The toy bone wakes a toy dog when either end is held to its mouth, where a magnetic switch sits. It holds two strong disc magnets, each 10 mm in diameter and 5 mm thick. If a child swallowed both, the injury could be fatal, so they must stay inside after drops from 850 mm and every pull and twist of EN 71-1.

Measured from the bone's middle, the magnets' centres lie on its long axis at 21 mm to each side, their flat faces toward the ends. The switch lies about 6 mm behind the tip of the dog's tongue, so keep little material beyond them. The bone should fit a small child's hand, about 65 mm long at most, and look like a bone.

Split it into two halves along its length. I'd like a single mould for both: 200,000 halves a year for 100,000 bones.

The magnets set the design: no screw or snap that a child could undo, and no plain butt joint that a drop could split. The halves are moulded in ABS, which solvent cement welds to itself.

One half serves twice, turned end for end. Along one end its rim carries a lip 1.5 mm high and about 0.9 mm thick, and along the other a matching rebate. The cement then has a lap all round as well as the flat rim. A 2 mm pin and a 2.1 mm hole, 8 mm from the middle on either side, line the halves up.

The wall is 2 mm thick, but thins to about 1.5 mm where each end's cleft runs over the magnet. Each magnet lies in a saddle rib cut to 10.1 mm, between two ribs that leave 0.15 mm at each face, so it can't hammer on the shell in a fall. Its outer face is about 8 mm from the knuckles' tips.

The bone is about 63 mm long. A cleft shapes each end, and a raised arrow points to it.

CAD program (CadQuery, mm):

```python
"""Bone half. Two of these, turned end for end, close round a magnet in each end; the lip on one end's rim laps into the other's rebate."""

import cadquery as cq
from math import copysign, cos, exp, pi, radians, sin, tan

DRAFT = 0.6  # degrees, on posts and ribs
GAP = 0.15  # between mouldings that lie side by side
CEMENT = 0.05  # bond line
BONE_CLEFT = (4.2, 2.7, 0.26)
BONE_ROWS = [(5, -7.5, 7.5, 6.8, 0, 2.1), (13.5, -7.3, 7.3, 6.6, 0, 2.1), (18.5, -14, 14, 9, 0, 2.7), (26.2, -16.2, 16.2, 10.2, 0, 2.8), (31.7, -11, 11, 5, 0, 2.6), (31.7, -1, 1, 1, 0, 2)]  # from its middle
BONE_WALL, BONE_LAP = 2, 1.5
BONE_ARROW = [(-0.9, 4.5), (0, 5.5), (0.9, 4.5), (0.9, 12.3), (2, 12.3), (0, 15), (-2, 12.3), (-0.9, 12.3)]  # raised, toward each end
BONE_PINS, BONE_MAGNETS, MAGNET_SIZE = 8, 21, (10, 5)  # from its middle


def blend(rows, t):
    """The row at t (0 to 1) on the smooth curve that the rows guide: a clamped cubic B-spline."""
    n = len(rows)
    knots = [0] * 3 + [k / (n - 3) for k in range(n - 2)] + [1] * 3
    k = max(min(int(t * (n - 3)), n - 4), 0)
    near = [list(row) for row in rows[k:k + 4]]
    for level in (1, 2, 3):
        for j in range(3, level - 1, -1):
            a = (t - knots[k + j]) / (knots[k + j + 4 - level] - knots[k + j])
            near[j] = [p + (q - p) * a for p, q in zip(near[j - 1], near[j])]
    return near[3]


def form(rows):
    """A skin round Z as a point for each (t, angle). Rows: z, front x, back x, half width, egg (wider at the back), fullness (2 is an ellipse)."""
    def point(t, angle):
        z, x0, x1, half, egg, n = blend(rows, t)
        c, s = cos(angle), sin(angle)
        out = (abs(c) ** n + abs(s) ** n) ** (-1 / n)
        return cq.Vector((x0 + x1) / 2 + (x1 - x0) / 2 * c * out, half * s * out * (1 + egg * c * out), z)
    return point


def grown(point, t, angle, grow):
    """The point that lies grow outside the skin."""
    if not grow:
        return point(t, angle)
    normal = (point(t, angle + 0.02) - point(t, angle - 0.02)).cross(point(t + 0.004, angle) - point(t - 0.004, angle))
    return point(t, angle) + normal.normalized() * grow


def sculpt(point, grow=0.0, rings=20, spokes=28, start=1.6, dent=lambda p: p):
    """The solid inside a skin, lofted through rings and closed flat at both ends. dent: presses grooves into it."""
    angles = [start + 2 * pi * k / spokes for k in range(spokes)]
    wires = []
    for i in range(rings + 1):
        t = i / rings - sin(2 * pi * i / rings) * 0.125  # closer at the ends
        ring = [dent(grown(point, t, a, grow)) for a in angles]
        if i in (0, rings):
            middle = sum(ring, cq.Vector()) * (1 / len(ring))
            normal = sum(((p - middle).cross(q - middle) for p, q in zip(ring, ring[1:])), cq.Vector()).normalized()
            ring = [p - normal * (p - middle).dot(normal) for p in ring]
        edge = cq.Edge.makeSpline(ring, periodic=True, parameters=[*angles, start + 2 * pi])
        wires.append(cq.Wire.assembleEdges([edge]))
    return cq.Workplane(obj=cq.Solid.makeLoft(wires))


def ease(v, v0, v1):
    """0 up to v0, 1 from v1, and smooth between."""
    s = min(max((v - v0) / (v1 - v0), 0), 1)
    return s * s * (3 - 2 * s)


def across(y, x=0, z=0):
    """The side view at y: sketch in (x, z); its normal points to -Y, where this half lies."""
    return cq.Workplane("XZ", origin=(x, y, z))


def pin(at, y0, y1, d, draft):
    """A post along Y at (x, z), from y0 to y1, of diameter d at its start, narrowing by the draft."""
    length = abs(y1 - y0)
    return cq.Workplane(obj=cq.Solid.makeCone(
        d / 2, d / 2 - length * tan(radians(draft)), length,
        cq.Vector(at[0], y0, at[1]), cq.Vector(0, copysign(1, y1 - y0), 0),
    ))


def rib(half, at, depth=11):
    """A rib across the bone at z = at, widening by the draft toward the wall."""
    gain = 2 * depth * tan(radians(DRAFT))
    return (
        across(0, z=at)
        .rect(2 * half, 0.9)
        .workplane(offset=depth)
        .rect(2 * half + gain, 0.9 + gain)
        .loft(ruled=True)
    )


def knuckles(p):
    wide, deep, share = BONE_CLEFT
    dip = exp(-(p.x / wide) ** 2)
    return cq.Vector(p.x, p.y * (1 - share * dip * ease(abs(p.z), 13, 24)), p.z - copysign(deep, p.z) * dip * ease(abs(p.z), 18, 31))


BONE_SKIN = form([(-z, *rest) for z, *rest in BONE_ROWS[::-1]] + BONE_ROWS)


def bone_form(depth):
    return sculpt(BONE_SKIN, -depth, 38, 40, dent=knuckles)


def bone_rim(outer, inner, y, depth):
    """A band along the rim of one end, between two depths under its surface, drawn out from y toward -Y."""
    def line(under):
        side = [knuckles(grown(BONE_SKIN, t, 0, -under)) for t in (0.5 + k / 40 for k in range(20))]
        tip = knuckles(BONE_SKIN(1, pi / 2)).z - under
        return [*[(p.x, p.z) for p in side], (0, tip), *[(-p.x, p.z) for p in side[::-1]]]

    out, back = line(outer), line(inner)[::-1]
    return (
        across(y)
        .moveTo(*out[0])
        .spline(out[1:], includeCurrent=True)
        .lineTo(*back[0])
        .spline(back[1:], includeCurrent=True)
        .close()
        .extrude(depth)
    )


d, thick = MAGNET_SIZE
bone = bone_form(0)
raised = bone_form(-0.3)
for s in (-1, 1):
    arrow = across(-4).polyline([(u, s * v) for u, v in BONE_ARROW]).close().extrude(8)
    bone = bone.union(arrow.intersect(raised))

ribs = [pin((0, z), 0, -10, 4, -DRAFT) for z in (-BONE_PINS, BONE_PINS)]
for z in (-BONE_MAGNETS, BONE_MAGNETS):  # a saddle under each magnet, and a rib at each of its faces
    ribs += [rib(d / 2 + 1.4, z), rib(d / 2 - 1, z - thick / 2 - 0.6), rib(d / 2 - 1, z + thick / 2 + 0.6)]
hollow = bone_form(BONE_WALL)
for each in ribs:
    hollow = hollow.cut(each)
bone = bone.cut(hollow)

for z in (-BONE_MAGNETS, BONE_MAGNETS):
    bone = bone.cut(cq.Workplane("XY", origin=(0, 0, z - 1)).circle(d / 2 + CEMENT).extrude(2))
bone = bone.intersect(across(0).rect(400, 400).extrude(200))

lip = bone_rim(BONE_WALL / 2, BONE_WALL - 0.1, BONE_LAP, BONE_LAP + 0.3)
lip = lip.intersect(cq.Workplane("XY", origin=(0, 0, GAP)).rect(400, 400).extrude(200))
rebate = bone_rim(BONE_WALL / 2 - CEMENT, BONE_WALL + 0.6, 0.5, BONE_LAP + CEMENT + 0.5).rotate((0, 0, 0), (0, 1, 0), 180)
bone = bone.union(lip).cut(rebate)

bone = bone.union(pin((0, BONE_PINS), -1, 2.5, 2, 1))
bone = bone.cut(across(1, z=-BONE_PINS).circle(2.1 / 2).extrude(5))

result = bone
```
